- Job: closes the drive housing between a toy robot's feet and steadies the gearbox inside.
- Datum: floor, centre plane, and a cross plane; "ahead" and "behind" are from that plane.
- Base: meets the cover at height 18. The cover's edge there runs from 56 ahead to 35 behind and is 48.8 wide. The base has a rim under it only beyond 42 ahead and beyond 28 behind; between these it is open to the feet.
- Four posts on the base have 5.6 mm sockets with floors at height 28, at 17.4 each side, 19.5 ahead, and 14 each side, 21 behind. Each has a 2.9 mm hole from below.
- Gearbox: deck top at height 28.6, reaching 14.6 each side at 35 ahead, and 21.6 each side from 13.6 ahead to 5.5 behind; lid up to 48.3 within 10.5 of the centre plane.
- A wheel cage turns about a vertical axis 35 ahead. Its radius is 15.7 at height 18 and 12.8 at 21.9, and it tilts slightly. It pushes the deck up with 5.3 N.
- Room: feet start 25 each side; calves hang down to height 80.
- Indoor play, drops from 0.9 m. 60,000 a year.

The deck needs a hold-down right beside the swivel, where the wheels push up. Two 1.2 mm ribs hang from the cover's shell, 35 mm ahead of the datum. They start 11 mm from the centre plane and end at height 28.6, on the deck.

The cover is ABS, injection moulded with a 1.8 mm wall. Everything lies along a vertical pull, so a plain two-plate mould parted at the seam makes it, with no slides. The skin has 1 degree of draft, ribs and bosses 0.6.

Four 5.4 mm bosses reach down into the base's sockets, which locate the cover. Each has a 2.05 mm pilot for a tapping screw from below. A cone is cut from the inside round the swivel, 17.3 mm in radius at height 17 and 13.9 at 22.2. It leaves the tilting cage 0.8 mm at the tightest place. Rails, hood and shield on the outside are styling, and the top is 55.5 mm high.

The part in build123d (millimetres):

```python
"""Pod cover."""

import math
from collections import namedtuple
from functools import cache
from itertools import pairwise
from build123d import *

WALL = 1.8
DRAFT = 1.0  # degrees, on the skin
FINE_DRAFT = 0.6  # degrees, on recesses, ribs and bosses
GAP = 0.15  # round a piece in its recess
BLEND = 0.8  # edge radius of raised details
FAR = 70  # further than any wall lies from its parting
FRONT = 1
LEFT, RIGHT = 1, -1
LEAD_IN = 0.3
COVE = WALL / 2
PILOT_D, PILOT_DEEPEST, CLEAR_D, BOSS_D = 2.05, 20, 2.9, 5.4
WELL_D, WELL_WALL, SPIGOT = 5.6, 1.3, 1.0
Form = namedtuple("Form", "corners radius level flipped at angle", defaults=(False, (0, 0), 0))


def form(*corners, radius=WALL, level=0):
    """One armour plate or mass: its corners and edge radius. One with a radius under the wall stays solid."""
    return Form(corners, radius, level)


def across(*corners):
    """The corners and their mirror images about the centre plane."""
    return (*corners, *((-c[0], *c[1:]) for c in corners[::-1] if c[0]))


def pair(*forms):
    """Each form on the left and on the right."""
    return (*forms, *(f._replace(flipped=True) for f in forms))


def rectangle(u0, u1, v0, v1):
    return ((u0, v0), (u1, v0), (u1, v1), (u0, v1))


def slope(degrees):
    return math.tan(math.radians(degrees))


SOLE_Z, SEAM_Z = 6, 18
POD_OUTLINE = across((10, -56), (19, -49.5), (24.4, -39), (24.4, 27), (15, 35))
POD_BAND = form(*((x, y, z) for x, y in POD_OUTLINE for z in (SOLE_Z, SEAM_Z + 2.5)), level=SEAM_Z)
POD = (
    POD_BAND,
    form(*across((23.8, -27, 46), (23.8, 18, 45), (16, -24, 53), (16, 22, 52), (10, -41, 44), (18.5, -44, 30), (23.8, -33, 36), (13, 31, 42), (21, 26, 24)), level=SEAM_Z),  # body
    form(*across((10, -45.5, 41.5), (11, -53, 29), (10, -54, 21), (16.5, -48, 24), (15, -43, 37), (10, -34, 42)), level=SEAM_Z),  # hood
    form(*across((6, -48.5, 40), (7, -54.8, 30.5), (4, -55.2, 22), (8, -47, 39), (8.5, -54, 28)), radius=BLEND, level=SEAM_Z),  # shield
    form(*across((3, -55.6, 28.5), (3, -55.7, 20), (3, -50, 29)), radius=BLEND, level=SEAM_Z),  # its key
    *pair(
        form((9, -23, 55.5), (16.5, -22, 55.5), (9, 22, 54.5), (16.5, 21, 54.5), (8, -32, 48), (18.5, -28, 48), (8, 27, 47), (18.5, 24, 47), level=SEAM_Z),  # rail
        form((9.8, -46.6, 41.3), (12.4, -44.6, 41.3), (10.4, -53.6, 28.5), (14, -51, 28.5), (12.4, -41, 38), (14.4, -48, 28), radius=BLEND, level=SEAM_Z),  # frame, with a groove between it and the shield
        form((9.5, -55, 20), (12.5, -52.8, 25), (17.5, -49.3, 25), (18, -47, 24), (11, -50, 24.5), radius=BLEND, level=SEAM_Z),  # bumper horn
    ),
)
POD_POSTS = across((17.4, -19.5, SEAM_Z + 10), (14, 21, SEAM_Z + 10))
SWIVEL_Y = -35
CAGE_TOP = 22.2
CAGE_ROOM = ((SEAM_Z - 1, 17.3), (CAGE_TOP, 13.9))  # in the pod cover; as in the base, the cage runs clear when the wheels' push tilts it
LID_Z = 28.6
DECK_RIB_X, DECK_RIB_T = 11, 1.2  # two ribs in the pod cover stand on the deck beside the swivel, and take the wheels' load


def convex(points):
    """The convex outline round some points, anticlockwise."""
    def chain(row):
        out = []
        for p in row:
            while len(out) > 1 and (out[-1][0] - out[-2][0]) * (p[1] - out[-2][1]) - (out[-1][1] - out[-2][1]) * (p[0] - out[-2][0]) < 1e-6:
                out.pop()
            out.append(p)
        return out[:-1]

    row = sorted({(round(p[0], 9), round(p[1], 9)) for p in points})
    return chain(row) + chain(row[::-1])


def sides(outline):
    """Each side's first corner and outward normal."""
    ends = list(zip(outline, (*outline[1:], outline[0])))
    way = math.copysign(1, sum(a[0] * b[1] - a[1] * b[0] for a, b in ends))
    return [(a, Vector(b[1] - a[1], a[0] - b[0]).normalized() * way) for a, b in ends]


def grown(outline, by):
    edges = sides(outline)
    return [tuple(Vector(*p) + (m + n) * (by / (1 + m.dot(n))))[:2] for (_, m), (p, n) in zip(edges[-1:] + edges, edges)]


@cache
def skeleton(f):
    """A form's corners, drawn in by its edge radius, and the outline on the parting that gives every side its draft."""
    heights = [c[2] - f.level for c in f.corners]
    heights = [h and h * (1 - f.radius / (max(heights) if h > 0 else -min(heights))) for h in heights]
    columns = []
    for column in list(zip(*f.corners))[:2]:
        low, high = min(column), max(column)
        under, over = (f.radius + max(way * (c - end) + abs(h) * slope(DRAFT) for c, h in zip(column, heights)) for way, end in ((-1, low), (1, high)))
        columns.append([low + under + (c - low) * (1 - (under + over) / (high - low)) for c in column])
    points = list(zip(*columns, heights))
    waist = rectangle(-500, 500, -500, 500)
    for _, n in sides(convex(points)):
        reach = max(n.X * u + n.Y * v + abs(h) * slope(DRAFT) for u, v, h in points)
        kept = []
        for p, q in zip(waist, (*waist[1:], waist[0])):
            s, t = (n.X * c[0] + n.Y * c[1] - reach for c in (p, q))
            kept += [p] * (s <= 0) + ([tuple(p[k] + (q[k] - p[k]) * s / (s - t) for k in (0, 1))] if s * t < 0 else [])
        waist = kept
    return [(u, v, h + f.level) for u, v, h in points if h], waist


def flat_sided(outlines):
    """The solid that some flat faces enclose."""
    return Solid(Shell([Face(Wire.make_polygon(outline)) for outline in outlines]))


@cache
def facets(f):
    """The faceted solid through a form's skeleton, one face to a plane."""
    points, waist = skeleton(f)
    corners, faces = [Vector(p) for p in (*points, *((u, v, f.level) for u, v in waist))], {}
    middle = sum(corners, Vector()) / len(corners)
    with BuildPart() as wrapped:
        ConvexPolyhedron(corners)
    for face in wrapped.faces():
        at, normal = face.center(), face.normal_at()
        plane = Plane(at, z_dir=normal * math.copysign(1, normal.dot(at - middle)))
        on = tuple(k for k, c in enumerate(corners) if abs((c - at).dot(normal)) < 1e-7)
        flat = {(round((corners[k] - at).dot(plane.x_dir), 9), round((corners[k] - at).dot(plane.y_dir), 9)): corners[k] for k in on}
        faces[on] = [flat[p] for p in convex(flat)]
    return flat_sided(faces.values())


@cache
def mass(f, inset=0):
    """A form with its edges blended; with an inset of one wall, the room inside it."""
    if f.at != (0, 0) or f.angle:
        return Pos(*f.at) * Rot(0, 0, f.angle) * mass(f._replace(at=(0, 0), angle=0), inset)
    if f.flipped:
        return mass(f._replace(flipped=False), inset).mirror(Plane.YZ)
    return facets(f).offset_3d([], f.radius - inset, tolerance=1e-6, kind=Kind.ARC) if f.radius > inset else facets(f)


def united(shapes):
    *rest, last = (solid for shape in shapes for solid in shape.solids())
    return Part(last.fuse(*rest).solids())


def masses(forms):
    return [mass(f, 0) for f in forms]


@cache
def skin(forms):
    return united(masses(forms))


@cache
def room(forms, wall=WALL):
    return united(mass(f, wall) for f in forms if f.radius >= WALL)


def prism(outline, start, end, grow=0.0, draft=FINE_DRAFT):
    """An outline drawn out along the pull. It narrows from start to end by the draft; a negative draft widens it."""
    near, far = ([(u, v, h) for u, v in grown(outline, by)] for h, by in ((start, grow), (end, grow - abs(end - start) * slope(draft))))
    return flat_sided([near, far, *([near[k - 1], near[k], far[k], far[k - 1]] for k in range(len(near)))])


def lathed(profile, at, arc=360):
    """A closed profile of (along, radius) turned about the X axis of a plane."""
    return Solid.revolve(Face(Wire.make_polygon([at.from_local_coords(corner) for corner in profile])), arc, Axis(at.origin, at.x_dir))


def spindle(stations, at):
    """A solid of revolution through stations of (along, radius)."""
    return lathed([(stations[0][0], 0), *stations, (stations[-1][0], 0)], at)


def upright(at, level=0, side=1):
    """A plane whose X runs along the pull, from a place at a height."""
    return Plane((at[0], at[1], level), x_dir=(0, 0, side), z_dir=(0, 1, 0))


def post(at, diameter, start, end, draft=0.0):
    """A round post or pin along the pull, widening from start to end by the draft."""
    return spindle([(0, diameter / 2), (abs(end - start), diameter / 2 + abs(end - start) * slope(draft))], upright(at, start, math.copysign(1, end - start)))


def ceiling(inside, at, side):
    """How far a room reaches along the pull at a place."""
    return side * max(side * point.Z for point, _ in inside.find_intersection_points(Axis((at[0], at[1], 0), (0, 0, 1))))


def pilot(at, mouth, end):
    """A screw's pilot hole, with its lead-in."""
    depth, r = min(abs(end - mouth), PILOT_DEEPEST), PILOT_D / 2
    return spindle([(-0.2, r + LEAD_IN + 0.2), (LEAD_IN, r), (depth, r - depth * slope(FINE_DRAFT))], upright(at, mouth, math.copysign(1, end - mouth)))


def well_bore(at, side):
    """The socket for the other half's boss, the screw's clearance hole and the well for its head."""
    socket = BOSS_D / 2 + 0.1
    return spindle([(-SPIGOT - 0.1, socket + LEAD_IN), (LEAD_IN - SPIGOT, socket), (0, socket), (0, CLEAR_D / 2), (WALL, CLEAR_D / 2), (WALL, WELL_D / 2), (FAR, WELL_D / 2 + FAR * slope(FINE_DRAFT))], upright(at, at[2], side))


def edges_at(shape, places):
    """The edges whose middles lie nearest to some places."""
    middles = [(edge.center(), edge) for edge in shape.edges()]
    return [min(middles, key=lambda middle: (middle[0] - Vector(place)).length)[1] for place in places]


def pocket(top, outline, floor, rounded=()):
    """A panel's recess. Its floor is rounded into the wall along a run of its corners."""
    with BuildPart() as recess:
        add(prism(outline, floor, top, GAP, -FINE_DRAFT))
        if rounded:
            fillet(edges_at(recess, [((a[0] + b[0]) / 2, (a[1] + b[1]) / 2, floor) for a, b in pairwise(rounded)]), COVE)
    return recess.part


def void(inside, side, level=0, recesses=(), tapped=(), wells=(), keep=(), lip=None, coves=()):
    """All that is cut from a skin to leave the shell on one side of its parting.

    recesses: as for pocket. tapped, wells: place and joint height of the bosses that screws bite into, and of
    the wells that take the screws' heads and locate the other half's bosses. keep: ribs and pads that stay in the room. lip: the seam.
    coves: the room's edges that are rounded.
    """
    bosses = [post(p, BOSS_D, p[2], level + side * FAR, FINE_DRAFT) for p in tapped]
    tubes = [post(p, WELL_D + 2 * WELL_WALL, p[2] - side * SPIGOT, level + side * FAR, FINE_DRAFT) for p in wells]
    housings = [prism(outline, floor - side * WALL, level + side * FAR, GAP + WALL, -FINE_DRAFT) for outline, floor, *_ in recesses]
    hollow = inside.cut(*housings) if housings else inside
    if coves:
        hollow = hollow.fillet(COVE, edges_at(hollow, coves))
    pilots = [pilot(p, p[2], ceiling(hollow, p, side)) for p in tapped]
    other_half = prism(rectangle(-450, 450, -450, 450), level, level - side * 2 * FAR, draft=0)
    if lip:
        other_half = other_half.cut(lip) if side == FRONT else other_half.fuse(lip)
    hollow = united([other_half, hollow])
    if bosses or tubes or keep:
        hollow = hollow.cut(*(solid for shape in (*bosses, *tubes, *keep) for solid in shape.solids()))
    return [*hollow.solids(), *(pocket(level + side * FAR, *recess) for recess in recesses), *pilots, *(well_bore(p, side) for p in wells)]


deck_ribs = [prism(rectangle(hand * DECK_RIB_X, hand * FAR, SWIVEL_Y - DECK_RIB_T / 2, SWIVEL_Y + DECK_RIB_T / 2), LID_Z, FAR, draft=-FINE_DRAFT) for hand in (LEFT, RIGHT)]
with BuildPart() as pod:
    add(skin(POD), clean=False)
    add(void(room(POD), FRONT, SEAM_Z, tapped=POD_POSTS, keep=deck_ribs), mode=Mode.SUBTRACT)
    add(spindle(CAGE_ROOM, upright((0, SWIVEL_Y))), mode=Mode.SUBTRACT)

result = pod.part
```
